A levelling crank swings on this part at a robot's elbow. Take heights from its seat, a flat recess of 108 mm in an aluminium arm, with a 26 mm pilot bore 5 deep at the centre.

Six screw heads, sunk in holes 21 wide, lie under the seat in two rows at y ±27, at x 0 and ±23; any fixing must miss them. The crank brings two angular-contact bearings, 25 x 47 x 12, with a 9 mm spacer between. They start 16 high, and their inner rings, 32 outside, slide on and are clamped by a 30 mm washer with an M6 screw. The back face of the crank's hub, 70 across, passes 13 above the seat; outside the hub, the crank's arms pass 21 above it.

Swing is 93°, slow. When the forearm meets its stop, up to 7 kN acts sideways, 11 mm above the seat, and a rod on the crank adds up to 5 kN, 19 mm above it. Dusty air. 300 a year.

The axle has to be round, true and stiff at its root, so it is turned from C45 in one piece with its flange.

The screw heads below decide the flange. Four M6 screws on an 88 mm circle pass between and outside them, which makes the flange 104 mm across; it is 12 mm thick and clears the crank by 1 mm. The M6 heads reach 18 high, 4 mm outside the crank's hub and 3 mm under its arms. A 4 mm pilot centres it.

A 31 mm shoulder ends at 16 high and carries the first inner ring without touching the outer one. The journal is 24.98, so the rings slide on by hand. It ends at 48.5, half a millimetre short of the bearing stack, so the washer clamps the rings and not the axle.

The side loads act below the middle of the inner bearing, 22 mm above the seat, and the pair reacts with a couple. This bends the journal there with at most 7 × 11 + 5 × 3 = 92 N m, or 60 MPa. All but the seats is painted.

The part in CadQuery (millimetres):

```python
"""Crank axle. Z = 0 is the seat. The brief's x, along the rows of screw heads, lies at ELBOW_CLOCK, 60 degrees from X here.

ELBOW_FLOOR and CRANK_BEARING_Z count from the arm's own origin, 118 below the seat.
"""

import cadquery as cq

PITCH = {3: 0.5, 4: 0.7, 5: 0.8, 6: 1, 8: 1.25, 10: 1.5, 12: 1.75, 14: 2, 16: 2}
TAP_DRILL = {3: 2.5, 4: 3.3, 5: 4.2, 6: 5, 8: 6.8, 10: 8.5, 12: 10.2, 14: 12, 16: 14}
CLEAR = {3: 3.4, 4: 4.5, 5: 5.5, 6: 6.6, 8: 9, 10: 11, 12: 13.5, 14: 15.5, 16: 18}
LEAD_IN = 0.5
PLAY = 0.04

ELBOW_CLOCK = 60
ELBOW_FLOOR = 118
AXLE_FLANGE, AXLE_FLANGE_T, AXLE_PILOT, AXLE_PILOT_L = 104, 12, 26, 4
AXLE_BOLTS = (88, 4)  # bolt circle, count
AXLE_D, AXLE_SHOULDER, CRANK_BEARING, CRANK_BEARING_Z, CRANK_SPACER = 25, 31, (25, 47, 12), 134, 9  # the inner spacer is matched for a light preload
AXLE_L = CRANK_BEARING_Z + 2 * CRANK_BEARING[2] + CRANK_SPACER - 0.5 - ELBOW_FLOOR
AXLE_END_TAP = (6, 14)  # thread, depth
JOURNAL = AXLE_D - 0.02


def turned(*points):
    """A round piece from its half section (radius, z)."""
    return cq.Workplane("XZ").polyline(points).close().revolve(360, (0, 0), (0, 1))


r, pilot, shoulder = JOURNAL / 2, (AXLE_PILOT - PLAY) / 2, CRANK_BEARING_Z - ELBOW_FLOOR
axle = turned(
    (0, -AXLE_PILOT_L), (pilot - LEAD_IN, -AXLE_PILOT_L), (pilot, LEAD_IN - AXLE_PILOT_L), (pilot, 0), (AXLE_FLANGE / 2, 0),
    (AXLE_FLANGE / 2, AXLE_FLANGE_T - 2), (AXLE_FLANGE / 2 - 2, AXLE_FLANGE_T), (AXLE_SHOULDER / 2, AXLE_FLANGE_T),
    (AXLE_SHOULDER / 2, shoulder), (r, shoulder), (r, AXLE_L - LEAD_IN), (r - LEAD_IN, AXLE_L), (0, AXLE_L),
)

# Clearance holes through the flange
bolt_circle, bolt_count = AXLE_BOLTS
bolt_holes = (
    cq.Workplane("XY")
    .polarArray(bolt_circle / 2, ELBOW_CLOCK, 360, bolt_count)
    .circle(CLEAR[6] / 2)
    .extrude(AXLE_FLANGE_T)
)

# Tapped hole in the end: a blind thread needs room under the tool
tap_d, tap_depth = AXLE_END_TAP
tap_drill = TAP_DRILL[tap_d] / 2
deep = tap_depth + 3 * PITCH[tap_d]
end_tap = turned(
    (0, AXLE_L), (tap_d / 2, AXLE_L), (tap_d / 2, AXLE_L - tap_depth), (tap_drill, AXLE_L - tap_depth),
    (tap_drill, AXLE_L - deep), (0, AXLE_L - deep - 0.6 * tap_drill),
)

result = axle.cut(bolt_holes).cut(end_tap)
```
